A cable conduit, 21 mm across, loops out from under a robot's turning shoulder. One clip must hold it in a narrow gap between the swinging arm and a fixed gear case. This part carries that clip.

The datum is the midpoint between two M4 threads in an upright milled pad. The threads lie level, 36 mm apart.

- The clip's tab needs a level face that looks down, 10.5 mm above the datum.
- Its M6 screw stands 67 mm out from the pad and 11 mm toward the robot's rear. The clip holds the conduit's centre 17 mm farther out than the screw.
- The conduit has only about 3 mm free on either side, so the clip must hardly move.
- Load: a few newtons of conduit, and 100 N if somebody pulls on it.
- Welding-shop dust and spatter.
- Needed: 800 a year.

Stiffness decides here, more than strength. An angle of S355 sheet does the job: laser cut, bent once and painted, with no tooling.

At 4 mm thick and 50 mm wide, a 100 N pull on the conduit, 80 mm from the foot's face, stresses the tongue to 60 MPa and bends it so that the conduit moves by 0.3 mm. At 2 mm it would give eight times as much, 2.4 mm, most of the 3 mm gap.

The tongue is 77 mm long, which leaves 10 mm beyond the clip's screw. The foot's two 4.5 mm holes lie 14.5 mm below the tongue's upper face. That puts the lower face 10.5 mm above the threads and keeps the screw heads off the 4 mm inside bend. The width leaves 7 mm from each foot hole's centre to the edge.

CAD program (FreeCAD, mm):

```python
"""Outlet bracket, drawn with its foot flat: z = 0 lies on the pad and z points out of it.

x points down from the tongue's upper face, y to the robot's front. The midpoint between the threads is at (14.5, 0, 0)."""

import math
import FreeCAD as App
import Part
from FreeCAD import Vector

CLEARANCE = {3: 3.4, 4: 4.5, 5: 5.5, 6: 6.6, 8: 9, 10: 11, 12: 13.5}
FEED_PITCH = 36
OUTLET_SHEET, OUTLET_WIDTH, OUTLET_FOOT, OUTLET_TONGUE, OUTLET_RISE = 4, 50, 25.5, 77, 14.5  # the rise is from the threads to the tongue's upper face
OUTLET_HOLES = [Vector(OUTLET_RISE, y, 0) for y in (FEED_PITCH / 2, -FEED_PITCH / 2)]
OUTLET_CLIP_HOLE = Vector(0, -11, 67)


def drill(point, direction, size):
    """A clearance hole through the sheet, running past both of its faces."""
    return Part.makeCylinder(CLEARANCE[size] / 2, OUTLET_SHEET + 2, point - direction, direction)


def angle_section(foot, tongue, t, y):
    def bend(radius):
        """The quarter arc from the foot to the tongue."""
        c = 2 * t
        mid = c - radius * math.sqrt(0.5)
        return Part.Arc(Vector(c, y, c - radius), Vector(mid, y, mid), Vector(c - radius, y, c)).toShape()

    def line(x1, z1, x2, z2):
        return Part.makeLine(Vector(x1, y, z1), Vector(x2, y, z2))

    return Part.Face(Part.Wire([
        line(foot, 0, 2 * t, 0),
        bend(2 * t),
        line(0, 2 * t, 0, tongue),
        line(0, tongue, t, tongue),
        line(t, tongue, t, 2 * t),
        bend(t),
        line(2 * t, t, foot, t),
        line(foot, t, foot, 0),
    ]))


section = angle_section(OUTLET_FOOT, OUTLET_TONGUE, OUTLET_SHEET, -OUTLET_WIDTH / 2)
bracket = section.extrude(Vector(0, OUTLET_WIDTH, 0))
for point in OUTLET_HOLES:
    bracket = bracket.cut(drill(point, Vector(0, 0, 1), 4))
bracket = bracket.cut(drill(OUTLET_CLIP_HOLE, Vector(1, 0, 0), 6))

result = bracket
Part.show(result)
```
